Holds the flight battery of a drone down on its equipment tray.

- Battery: 90 wide, 200 long, 68 high, 2 kg, soft-wrapped. It lies on a 3 mm foam pad on the flat tray.
- The tray has four 3.4 holes for M3 screws, at x ±55, y -45 and +75 from the battery's middle (y aft). Nuts go on from below.
- Two 6 mm power leads leave the battery's rear end at x -30, 35 to 50 above the tray, and a 2 mm CAN lead at x -38, 20 above it.
- Worst load: 6 g upward, safety factor included, which is 118 N. Sideways and lengthwise loads are smaller.
- The battery warms up in the climb and needs air on its faces.
- It is changed with the tray on the bench.
- Needed: 10 a year. All sizes in mm.

A strap would hold the battery down but let it creep lengthwise. I put a cage over it that locates all five free faces. At ten a year it is printed in PA12, which needs no tool.

The inside is 90.4 x 200.4 x 71 mm, so the top just meets the battery on its pad. Walls and top are 2 mm. Large windows in every face let air through and leave a frame of bands 12 to 16 mm wide, save for one upright at the rear. The front window is 66 mm wide and runs from 12 to 61 mm up. The rear one is open at the foot and runs from x -42 to 33, for the leads: a closed band under it can't get past them, with 0.2 mm between battery and wall, so the cage wouldn't go on. At the front window's width it would end at x -33, where the power leads touch its edge and the CAN lead meets the wall 5 mm outside. The upright beside the leads is only 5 mm wide, but it stands in a corner with the side wall's 16 mm band. The band above the window and the upright on its other side still stop the battery lengthwise.

Four lugs, 16 mm wide and 3 mm thick, take the screws. The front pair stands nearer the battery's middle and carries more, 118 × 75 / 120 / 2 = 37 N each, at 7.8 mm from the wall: 290 / (16 × 3² / 6) = 12 MPa, a fraction of the material's strength. With the rear window open at the foot and four screws out, the cage lifts off.

The part in CadQuery (millimetres):

```python
"""Battery clamp."""

import cadquery as cq

BASE = (True, True, False)
BATTERY_Y, BATTERY, BATTERY_PAD = 555, (90, 200, 68), 3
BATTERY_SCREWS = [(x, BATTERY_Y + y) for x in (55, -55) for y in (-45, 75)]

wide, long, high = BATTERY[0], BATTERY[1], BATTERY[2] + BATTERY_PAD
screws = [(x, y - BATTERY_Y) for x, y in BATTERY_SCREWS]
clamp = (
    cq.Workplane("XY")
    .rect(wide + 4.4, long + 4.4)
    .extrude(high + 2)
    .pushPoints(screws)
    .rect(18, 16)
    .extrude(3)
    .pushPoints(screws)
    .circle(1.6)
    .cutBlind(3)
)
clamp = clamp.cut(cq.Workplane("XY").box(wide + 0.4, long + 0.4, high, centered=BASE))

windows = cq.Workplane("XY", origin=(0, 0, 12))
clamp = (
    clamp.cut(windows.box(wide - 24, long + 10, high - 22, centered=BASE))
    .cut(
        windows.rarray(1, long / 2 - 6, 1, 2)
        .box(wide + 10, long / 2 - 22, high - 22, centered=BASE, combine=True)
    )
    .cut(
        windows.rarray(1, long / 2 - 6, 1, 2)
        .box(wide - 24, long / 2 - 22, high, centered=BASE, combine=True)
    )
)

# the rear window, x -42 to 33, is open at the foot to pass the leads
clamp = clamp.cut(
    cq.Workplane("XY", origin=(-4.5, long / 2, 0)).box(75, 10, high - 10, centered=BASE)
)

result = clamp
```
